The trolley's front bogie is pulled and steered by this bar.

Measure from the hinge axis under the bogie's axle beam. The tractor's hitch pin is 950 mm ahead. A tow eye, 44 mm wide and 20 thick, reaches back from it to 720 mm and lies against the bar's underside, 30 mm below the hinge axis. Keep the bar out of a circle of 80 mm round the hitch pin. A hinge sleeve, 25 mm outside and 160 long, passes square through the bar.

The axle beam is 100 mm wide, with its underside 35 mm above the hinge axis and its edges rounded to 8 mm. The bar must tilt at least 4° up and down for door sills, and should stop against the beam both ways.

Worst load: 1,300 N, along the bar or square across its front end. 20 a year, indoors.

The side load governs. 1,300 N over 950 mm bends the bar at the hinge with 1,235 N m, just where the sleeve's hole weakens both side walls. A 60 × 60 × 3 square tube keeps about 7,650 mm³ there, which gives 161 MPa in S235.

The tube's top lies 5 mm under the axle beam, and it tilts 6.5° before it meets the beam's rounded edge. It runs on 60 mm behind the hinge, past the beam's 50 mm half width, so the rear edge stops it the other way at the same angle.

In front it ends 110 mm from the hitch pin, outside the 80 mm circle, and overlaps the tow eye by 120 mm for welding. That makes 900 mm, sawn square from stock. The only machining is one 25 mm hole drilled across for the sleeve, which is welded in before painting.

The part in CadQuery (millimetres):

```python
"""Drawbar. The origin is the middle of its front end, and z runs to the rear; the hinge axis lies along x at z = 840."""

import cadquery as cq

DRAWBAR_L = 950
POST = (60, 60, 3)
DRAWBAR_GAP = 110
DRAWBAR_TAIL = 60
PIVOT_D = 25


def hollow_section(size, length):
    width, height, wall = size
    outer = cq.Workplane("XY").rect(width, height).extrude(length).edges("|Z").fillet(2 * wall)
    inner = (
        cq.Workplane("XY")
        .rect(width - 2 * wall, height - 2 * wall)
        .extrude(length)
        .edges("|Z")
        .fillet(wall)
    )
    return outer.cut(inner)


DRAWBAR_TUBE_L = DRAWBAR_L - DRAWBAR_GAP + DRAWBAR_TAIL

pivot = (
    cq.Workplane("YZ", origin=(0, 0, DRAWBAR_TUBE_L - DRAWBAR_TAIL))
    .circle(PIVOT_D / 2)
    .extrude(POST[0], both=True)
)
bar = hollow_section(POST, DRAWBAR_TUBE_L).cut(pivot)

result = bar
```
